A robot's shoulder has a hollow cheek on each side, with a servo motor standing out of it. We need the cover that closes the cheek round the motor.
- Datum: the vertical axis, and the turntable's foot.
- The cheek's rim follows the band round three circles: radius 99.9 at (-140, 192), and radius 21.9 at (-80, 56) and (12, 56).
- Six M4 threads lie in the rim: four at 95.4 from the first centre, at 50°, 100°, 150° and 200°; one at 17.4 from each small centre, at 245° and -30°.
- The motor is centred on (-140, 192) and turned by -25°. It is 130 square, with a 22 mm notch at each corner, and is already in place.
- A rubber gasket lies under the cover and grips the motor.
- Dry air at 20 mbar inside, spray outside.
- 200 a year, for left and right cheeks alike.

The air inside pushes with less than 150 N over the whole cover, so a flat plate will do. What matters is that it presses the gasket evenly and goes on over a fitted motor.

I take 3 mm sheet of 5052, which stands up to water, and laser-cut the outline, the motor's window and ten 4.5 mm holes in one go. There are no bends and no tools to pay for.

The window copies the motor's notched square with 1 mm to spare all round. The cover slides on without scraping the paint, and the rubber below does the sealing. A plain round window would have to clear the motor's corners and would leave the gasket bare along its sides.

Being flat, with plain holes, the same plate serves either cheek. It is painted after cutting.

The rim's six threads alone wouldn't press the gasket evenly. They stand up to 242 mm apart, and 3 mm sheet presses the rubber only some 60 mm either side of a screw, so some 120 mm of the longest gap would stay slack. The cover therefore has holes for four more M4 screws, 4.5 mm in from the edge: two spread over the gap of 242 mm, and one in the middle of each gap of 186 and 115 mm. No gap is then over 95 mm.

I ask the turntable's designer for four more M4 threads in each cheek's rim, as deep as the six, at (-0.5, 122.1), (-36, 195.9), (-165, 93.4) and (-30, 38.6). The gasket's designer is asked for 4.5 mm holes at the same places.

CAD program (FreeCAD, mm):

```python
"""Shoulder cover, drawn lying flat: x runs from the vertical axis, y up from the turntable's foot, z through the sheet."""

import math
import FreeCAD as App
import Part
from FreeCAD import Vector

DRAFT = 1.2        # degrees, on cast faces
CLEAR = {3: 3.4, 4: 4.5, 5: 5.5, 6: 6.6, 8: 9, 10: 11, 12: 13.5, 16: 18}


def polar(r, angle, centre=(0, 0)):
    return centre[0] + r * math.cos(math.radians(angle)), centre[1] + r * math.sin(math.radians(angle))


def lean(height):
    return height * math.tan(math.radians(DRAFT))


SHOULDER = (-140, 192)            # J2, from the turntable's foot
MOTOR_TURN = 25                   # the shoulder motors stand askew
MAIN_MOTOR = {"square": 130, "notch": 22}
CHEEK = [(*SHOULDER, 104), (-80, 56, 26), (12, 56, 26)]      # at the parting
CHEEK_OUT = 196
COVER_T = 3
COVER_SCREWS = [polar(95.4, a, SHOULDER) for a in (50, 100, 150, 200)] + [polar(17.4, 245, CHEEK[1]), polar(17.4, -30, CHEEK[2])]
COVER_SCREWS += [(-0.5, 122.1), (-36, 195.9), (-165, 93.4), (-30, 38.6)]      # along the straight edges, so that no gap is over 95


def wrap(circles, grow=0.0):
    """The outline that a band takes round circles (x, y, r), given anticlockwise; one with a negative radius bears on its back."""
    circles = [(x, y, r + grow) for x, y, r in circles]
    pairs = list(zip(circles, circles[1:] + circles[:1]))
    normals = [math.degrees(math.atan2(b[1] - a[1], b[0] - a[0]) - math.acos((a[2] - b[2]) / math.dist(a[:2], b[:2]))) for a, b in pairs]
    edges = []
    for (a, b), before, after in zip(pairs, normals[-1:] + normals, normals):
        sweep = (after - before) % 360 - 360 * (a[2] < 0)
        arc = [Vector(*polar(a[2], before + sweep * f, a), 0) for f in (0, 0.5, 1)]
        edges.append(Part.Arc(*arc).toShape())
        edges.append(Part.LineSegment(arc[2], Vector(*polar(b[2], after, b), 0)).toShape())
    return Part.Face(Part.Wire(edges))


def motor_frame(motor, height, grow=0.0):
    """The frame of a servo motor: a square with its corners notched for the screws."""
    side = motor["square"] + 2 * grow
    half = motor["notch"]
    frame = Part.makeBox(side, side, height, Vector(-side / 2, -side / 2, 0))
    notch = Part.makeBox(2 * half, 2 * half, height, Vector(-half, -half, 0))
    upright = [e for e in notch.Edges if e.BoundBox.ZLength > height / 2]
    notch = notch.makeFillet(half / 3, upright)
    corners = [Vector(x, y, 0) for x in (-side / 2, side / 2) for y in (-side / 2, side / 2)]
    return frame.cut([notch.translated(c) for c in corners])


MOTOR_GAP = 1
thickness = COVER_T
gap = MOTOR_GAP

cover = wrap(CHEEK, -lean(CHEEK_OUT)).extrude(Vector(0, 0, thickness))

opening = motor_frame(MAIN_MOTOR, thickness, gap)
opening.rotate(Vector(0, 0, 0), Vector(0, 0, 1), -MOTOR_TURN)
opening.translate(Vector(*SHOULDER, 0))
cover = cover.cut(opening)

holes = [Part.makeCylinder(CLEAR[4] / 2, thickness, Vector(x, y, 0)) for x, y in COVER_SCREWS]
cover = cover.cut(holes)

result = cover.removeSplitter()
Part.show(result)
```
